A wafer robot's body hangs under a flange plate. Its base plate, 516 mm lower, carries the lift's screw and is held by a spine at the back and two rods at the front. This is the rod.

- Distance between the plates' inner faces: 516 mm. The two rods set it at the front and the spine, which is as long, at the back.
- Each plate has a 6.6 mm hole on the rod's axis and is reached from its outer side.
- Pull in normal running: up to 1,200 N, taken as if one rod bore it all. Stretch at that load: at most 0.05 mm.
- Room: the nearest neighbour, a flat bar, stands 10.4 mm from the rod's axis.
- Dry indoor air in a clean cell; no flaking surface.
- 24 a year.

The stretch limit sets the thickness, not the strength. In aluminium a 12 mm rod would stretch 1,200 × 516 / (69,000 × 113) = 0.08 mm, too much. A 19.05 mm bar has 285 mm² and stretches 0.03 mm, and its 9.5 mm radius still clears the flat bar.

That is a stock size, so the outside needs no turning. The 6061-T6 bar is sawn, its ends are brought square to the spine's 516 mm because rods and spine together set the plates apart, and it is anodised against flaking.

Each end has an M6 thread, 14 mm deep, on the axis, to suit the plates' 6.6 mm holes. Beside the thread 257 mm² remain, so the pull gives under 5 MPa. Both ends are alike, so the rod cannot be fitted the wrong way round.

The part in build123d (millimetres):

```python
"""Tie rod."""

from functools import cache
from build123d import *

X, Y, Z = Vector(1, 0, 0), Vector(0, 1, 0), Vector(0, 0, 1)
PITCH = {2.5: 0.45, 3: 0.5, 4: 0.7, 5: 0.8, 6: 1, 8: 1.25, 12: 1.75}  # ISO coarse threads
BODY_HIGH = 516
TIE_ROD = 19.05


def face(origin, out=Z, along=None):
    """A work plane that looks along out."""
    out = Vector(out)
    return Plane(origin=origin, x_dir=along if along is not None else (Y if abs(out.X) > 0.9 else X), z_dir=out)


def level(z):
    return Plane.XY.offset(z)


def under(z):
    """The plane at height z, seen from below; y runs the other way on it."""
    return face((0, 0, z), -Z)


def boss(plane, points, d, height, mode=Mode.ADD):
    with BuildSketch(plane) as circles:
        with Locations(*points):
            Circle(d / 2)
    extrude(circles.sketch, amount=height, mode=mode)


def disc(d, z0, z1, centre=(0, 0), mode=Mode.ADD):
    boss(level(z0), [centre], d, z1 - z0, mode)


def drill(plane, points, d, depth):
    boss(plane, points, d, -depth, Mode.SUBTRACT)


def tap(plane, points, m, depth):
    """A blind thread, with the tap drill three pitches deeper."""
    drill(plane, points, m, depth)
    drill(plane, points, round(m - PITCH[m] + 0.001, 1), depth + 3 * PITCH[m])


@cache
def make_tie_rod():
    with BuildPart() as part:
        disc(TIE_ROD, 0, BODY_HIGH)
        tap(level(BODY_HIGH), [(0, 0)], 6, 14)
        tap(under(0), [(0, 0)], 6, 14)
    return part.part


result = make_tie_rod()
```
